- Connects the top of a diode chip to a copper land beside it, inside a block of moulded resin.
- Datum: centre of the chip's underside, x along the connection, z up.
- Chip: 3.3 mm square, 0.3 mm thick. Its solderable top contact is 2.6 mm square and centred; the rim around it is glass, which solder and copper must not touch.
- Land: a flat strip 2.0 mm wide in x, centred at x −4.1, its face at z 0.
- The copper under the chip also has its face at z 0, starts at x −2.3 and differs by up to 1000 V. Keep 0.6 mm of resin to it.
- Height available: 4 mm above z 0.
- Current: 7.9 A rms in half waves, and a single 240 A half wave at switch-on.
- Heats and cools daily for ten years, up to 150 °C at the chip.
- 6,000,000 a year.

Copper strip of 2.2 × 0.3 mm gives 0.66 mm², or 12 A/mm² over a path of a few millimetres. The 240 A half wave warms it by about 3 K.

The glass rim sets the shape of the chip's end. A hollow boss, 1.2 mm across at its tip and 0.25 mm high, touches the contact with 0.7 mm to spare all round and lifts the rest of the foot clear of the rim.

Between the feet the strip rises into an arch, with its underside 1.9 mm above the land. Its two legs can flex as chip and copper expand, where a straight strap would push on the joints. The closest approach to the copper under the chip is about 0.63 mm, at the bend beside the chip's edge.

A progressive die embosses, bends and cuts off the clip. The bends have a 0.3 mm inside radius, one thickness. The 1.2 mm land foot leaves 0.4 mm of land each side.

The model, in CadQuery:

```python
"""Short clip."""

import cadquery as cq

GAP, BAR = 0.8, 2  # resin between the land and the copper under the chip; width of the land
OUTER_X = 10.5
CLEAR_X = 3.1
PAD_X = OUTER_X - BAR - GAP  # land-side edge of the copper pad under the chip, from the middle of the resin block
PAD = PAD_X - CLEAR_X  # width of a chip's pad
MINUS_X, AC_X = BAR / 2 - OUTER_X, PAD / 2 - PAD_X
CHIP_T = 0.3
CLIP_T, CLIP_W, CLIP_BEND_R, CLIP_FOOT, CLIP_ARCH = 0.3, 2.2, 0.3, 1.2, 1.9
ANODE_FOOT, BOSS_D, BOSS_H = 2.4, 1.2, 0.25  # a boss stands the foot and its solder off the chip's glassed rim
SHORT_SPAN = AC_X - MINUS_X


def clip_outline(span):
    """The strip's outline with sharp bends, underside first; the origin is under the chip."""
    land_leg, anode_leg = (foot / 2 + CLIP_BEND_R for foot in (CLIP_FOOT, ANODE_FOOT))
    land, anode, crown = 0, CHIP_T + BOSS_H, CLIP_ARCH
    return [
        (-span - CLIP_FOOT / 2, land),
        (land_leg - span + CLIP_T, land),
        (land_leg - span + CLIP_T, crown),
        (-anode_leg - CLIP_T, crown),
        (-anode_leg - CLIP_T, anode),
        (ANODE_FOOT / 2, anode),
        (ANODE_FOOT / 2, anode + CLIP_T),
        (-anode_leg, anode + CLIP_T),
        (-anode_leg, crown + CLIP_T),
        (land_leg - span, crown + CLIP_T),
        (land_leg - span, land + CLIP_T),
        (-span - CLIP_FOOT / 2, land + CLIP_T),
    ]


span = SHORT_SPAN
outline = clip_outline(span)

clip = cq.Workplane("XZ").polyline(outline).close().extrude(CLIP_W / 2, both=True)

# inside and outside of the four bends
for corners, radius in (((2, 3, 7, 10), CLIP_BEND_R), ((1, 4, 8, 9), CLIP_BEND_R + CLIP_T)):
    for i in corners:
        x, z = outline[i]
        clip = clip.edges("|Y").edges(cq.selectors.NearestToPointSelector((x, 0, z))).fillet(radius)

# the boss and its hollow
boss = cq.Workplane(obj=cq.Solid.makeCone(BOSS_D / 2, BOSS_D / 2 + BOSS_H, BOSS_H))
result = (
    clip
    .union(boss.translate((0, 0, CHIP_T)))
    .cut(boss.translate((0, 0, CHIP_T + CLIP_T)))
)
```
